Two of these spacers stand beside each track wheel of a toy robot, one on each side. They keep four of the six wheels centred between two beams; the two drive wheels have a beam on the outer side only, and the motor case on the inner one. From the wheel's middle plane, its hub ends at 3.95 mm and the beam's face begins at 8.05 mm, or the motor case's at 16.05 mm; the spacer sits next to the hub on a cross-shaped axle, 4.65 mm over the tips of arms 1.8 mm thick, inside a drum recess 25 mm across. It turns with the axle and rubs on the beam, with up to 4 N of side load when the robot steers. A child must be able to slide it on and off, either way round, yet it mustn't wander. Twelve go into each robot, which makes 240,000 a year.

The space is 8.05 − 3.95 = 4.1 mm, so the bush is 3.9 mm long and leaves 0.2 mm for running. Where there is a beam, side load passes through the bush to it in compression, and the grip on the axle only has to stop the bush wandering. On the inner side of a drive wheel nothing backs it: there up to 4 N goes into the axle through the grip of wheel and bush.

That grip comes from the socket. It is cut from both ends and narrows to the middle, where it is 4.62 mm over the arms' tips, 0.03 mm under the axle. The flanks have 0.03 mm of clearance, so only the four tips hold. It should slide at about 17 N, some four times the 4 N beside a drive wheel; this is to be tested. With the same socket at both ends, it goes on either way round.

It is moulded in ABS, 7.4 mm across. A groove 0.6 mm deep with sloping sides runs round the middle and leaves 0.8 mm of wall outside the tips. The groove lies across the mould's pull, so two jaws form it.

The model, in build123d:

```python
"""Bush."""

import math
from functools import cache
from build123d import *

AXLE_D, AXLE_ARM = 4.65, 1.8
AXLE_TIGHT, AXLE_PLAY = 0.03, 0.03  # a cross socket grips the tips of the axle's arms and clears their flanks, so that a child can slide it
FINE_DRAFT = 0.6
Z = Vector(0, 0, 1)


def turned(profile):
    """A solid of revolution about z from (radius, z) corners."""
    with BuildPart() as solid:
        with BuildSketch(Plane.XZ):
            Polygon(*profile, align=None)
        revolve(axis=Axis.Z)
    return solid.part


def tapered(outline, way, depth, angle=FINE_DRAFT):
    """A sketch on the xy plane drawn out along way, with draft on all its sides."""
    prism = Solid.extrude(outline.face(), way * depth)
    sides = [face for face in prism.faces() if abs(face.normal_at().Z) < 0.5]
    return prism.draft(sides, Plane(origin=(0, 0, 0), z_dir=way), angle)


@cache
def cross(d=AXLE_D, arm=AXLE_ARM):
    """The section of a cross axle or its socket, d across the tips of its arms."""
    with BuildSketch() as section:
        Rectangle(AXLE_D + 1, arm)
        Rectangle(arm, AXLE_D + 1)
        Circle(d / 2, mode=Mode.INTERSECT)
    return section.sketch


def cut_cross_socket(mouth, way, depth):
    """Cuts a cross socket from its mouth on the z axis; its draft makes it tight at that depth."""
    wider = 2 * depth * math.tan(math.radians(FINE_DRAFT))
    add(Pos(0, 0, mouth) * tapered(cross(AXLE_D - AXLE_TIGHT + wider, AXLE_ARM + AXLE_PLAY + wider), way, depth), mode=Mode.SUBTRACT)


BUSH_D, BUSH_L = 7.4, 3.9


@cache
def make_bush():
    """A grooved bush along z that grips a cross axle. Its own middle lies on z = 0, which is 5.95 from the wheel's middle plane."""
    r, h = BUSH_D / 2, BUSH_L / 2
    with BuildPart() as bush:
        add(turned([(0, -h), (r, -h), (r, -h + 1), (r - 0.6, -0.3), (r - 0.6, 0.3), (r, h - 1), (r, h), (0, h)]))
        for way in (Z, -Z):
            cut_cross_socket(-way.Z * h, way, h)
    return bush.part


result = make_bush()
```
